The left wall of a generator cabinet has two tall openings, one with a hinged door and one with a fixed panel. An upright between them must tie sill to header and give both leaves a sealing edge.

- Datum: middle of the wall's outer face, heights from the floor.
- The openings begin 52 mm either side of the middle and run from 225 to 1,430 mm.
- Sill and header have notches in their faces at the openings' edges, 95 mm wide and 4.5 mm deep. Their own sealing lips stop 74.5 mm from the middle.
- Door and panel end 15.5 mm inside the outer face. Each must squeeze a foam strip, 7 wide and 10 thick, by 30%.
- The door's hinge pins and the panel's screws sit in sill and header, so the two leaves load it only through the foam.
- Behind the wall, a vessel of 406.4 mm diameter has its axis 236 mm from the outer face and 98 mm rearward of the middle.
- One per machine, 150 a year; indoors.

Two openings need two sealing lips, back to back, and a hat section gives both from one sheet. It is laser-cut from 1.5 mm DC01; the lips are folded first, then the returns.

The face is 104 mm wide. Each side turns in by 24 mm and then out by 22 mm. The lips' outer faces lie 22.5 mm deep, so the foam is squeezed from 10 to 7 mm. The returns also stiffen the 1,205 mm length against that pressure.

Overall the section is 148 mm wide, which leaves 0.5 mm to the lips of sill and header on each side. The vessel stays about 10 mm behind the nearer lip.

At both ends a flat tongue, 95 mm wide, runs 4.5 mm past the folded part and fills the notch. The seam then lies in flat sheet, clear of the bends with their 3 mm outer radius, where it can be ground flush.

The part in OpenSCAD (millimetres):

```openscad
// Mullion, about its mid-height, 827.5 mm above the floor: x along the wall, y up, z outward from the wall's outer face.

$fn = 96;

SHEET = 1.5;
MULLION_HALF = 52;
SILL_Z = 225;
HEADER_Z = 1430;
REBATE = 24;
LIP = 22;
SET_BACK = 4.5;
TALL_H = HEADER_Z - SILL_Z;

inner_r = SHEET;
outer_r = inner_r + SHEET;
tongue = 2 * (MULLION_HALF - SET_BACK);

// Points of an arc about c, from angle a to angle b.
function arc(c, r, a, b, n = $fn / 4) =
    [for (i = [0 : n]) c + r * [cos(a + (b - a) * i / n), sin(a + (b - a) * i / n)]];

// Section of the folded sheet, with a return and lip at each edge.
module folded() {
    face_bend = [MULLION_HALF - outer_r, -outer_r];
    lip_bend = [MULLION_HALF + inner_r, outer_r - REBATE];
    edge = MULLION_HALF + LIP;

    half = concat(
        arc(face_bend, outer_r, 90, 0),
        arc(lip_bend, inner_r, 180, 270),
        [[edge, SHEET - REBATE], [edge, -REBATE]],
        arc(lip_bend, outer_r, 270, 180),
        arc(face_bend, inner_r, 0, 90)
    );
    polygon(concat(
        half,
        [for (i = [len(half) - 1 : -1 : 0]) [-half[i][0], half[i][1]]]
    ));
}

module slab(w, h, start, end) {
    translate([-w / 2, -h / 2, start])
        cube([w, h, end - start]);
}

union() {
    rotate([90, 0, 0])
        linear_extrude(height = TALL_H, center = true)
            folded();

    // Tongues at both ends
    for (y = [-TALL_H / 2, TALL_H / 2])
        translate([0, y, 0])
            slab(tongue, 2 * SET_BACK, -SHEET, 0);
}
```
